Two upright posts carry a camera head above the front of an off-road vehicle. Please design the post. Heights are from the middle of its lower clamp.

Each clamp is a saddle behind the post, 62 mm high and bored 25 mm. The second one sits at 275 mm. Two M6 bolts run front to back through post and clamp, 23 mm above and below each clamp's middle, with their heads on the post's front. At the top the head's bracket has a socket, 25.1 mm in diameter, from 315 to 370 mm. Two M5 bolts cross it from side to side at 330 and 355 mm.

Jolts bend the post front to back with 47 Nm at the highest clamp bolt. It is exposed to rain and salt. Quantity: 80 a year.

Clamps and socket fix the diameter at 25 mm. The open question is tube or bar. The M6 bolts are tightened right across the post and would crush a tube, so I use solid 6061 bar. It comes bright and to size, and only needs sawing, drilling and a finish. Salt water would pit bare metal in the clamps and under the bolt heads, so the drilled post is anodised, 20 µm thick. That adds about 0.02 mm to the diameter, and the 25.1 mm socket still takes it.

The post is 410 mm long. It starts 40 mm below the datum, so 9 mm stands out under the lower clamp, and ends at the bottom of the socket. Four 6.6 mm holes take the clamp bolts. Each has an 11 mm spot face, 1.5 mm deep, so that the head sits flat on the round bar. Two 5.5 mm holes cross the top.

The weakest section is at the highest clamp bolt. Hole and spot face leave a modulus of about 860 mm³, so 47 Nm gives 55 MPa.

The model, in FreeCAD:

```python
"""Mast post. Along z, with its foot at z = 0; it is solid, so that the bolts can't crush it.

The heights in the constants are from the ground. The middle of the lower clamp is at 752 there, and at z = 40 in the model.
"""

import FreeCAD as App
import Part
from FreeCAD import Vector

CLEAR = {3: 3.4, 4: 4.5, 5: 5.5, 6: 6.6, 8: 9, 10: 11, 12: 13}
BOWS = {"upper": (1016, -476, 1027), "lower": (745, -510, 752)}  # rails that the clamps sit on; only the last number is used here, the height of the clamp's middle
MAST_D = 25
MAST_Z = (712, 1122)
SPOT_FACE = (11, 1.5)
CLAMP_BOLTS = 46
BRACKET_BOLTS = (1082, 1107)

CLAMP_BOLT_Z = [BOWS[which][2] + s * CLAMP_BOLTS / 2 for which in ("lower", "upper") for s in (-1, 1)]

post = Part.makeCylinder(MAST_D / 2, MAST_Z[1] - MAST_Z[0])
for z in CLAMP_BOLT_Z:
    hole = Part.makeCylinder(CLEAR[6] / 2, 2 * MAST_D, Vector(0, -MAST_D, z - MAST_Z[0]), Vector(0, 1, 0))
    spot_face = Part.makeCylinder(SPOT_FACE[0] / 2, SPOT_FACE[1] + 1, Vector(0, -MAST_D / 2 - 1, z - MAST_Z[0]), Vector(0, 1, 0))
    post = post.cut(hole).cut(spot_face)
for z in BRACKET_BOLTS:
    post = post.cut(Part.makeCylinder(CLEAR[5] / 2, 2 * MAST_D, Vector(-MAST_D, 0, z - MAST_Z[0]), Vector(1, 0, 0)))

result = post
Part.show(result)
```
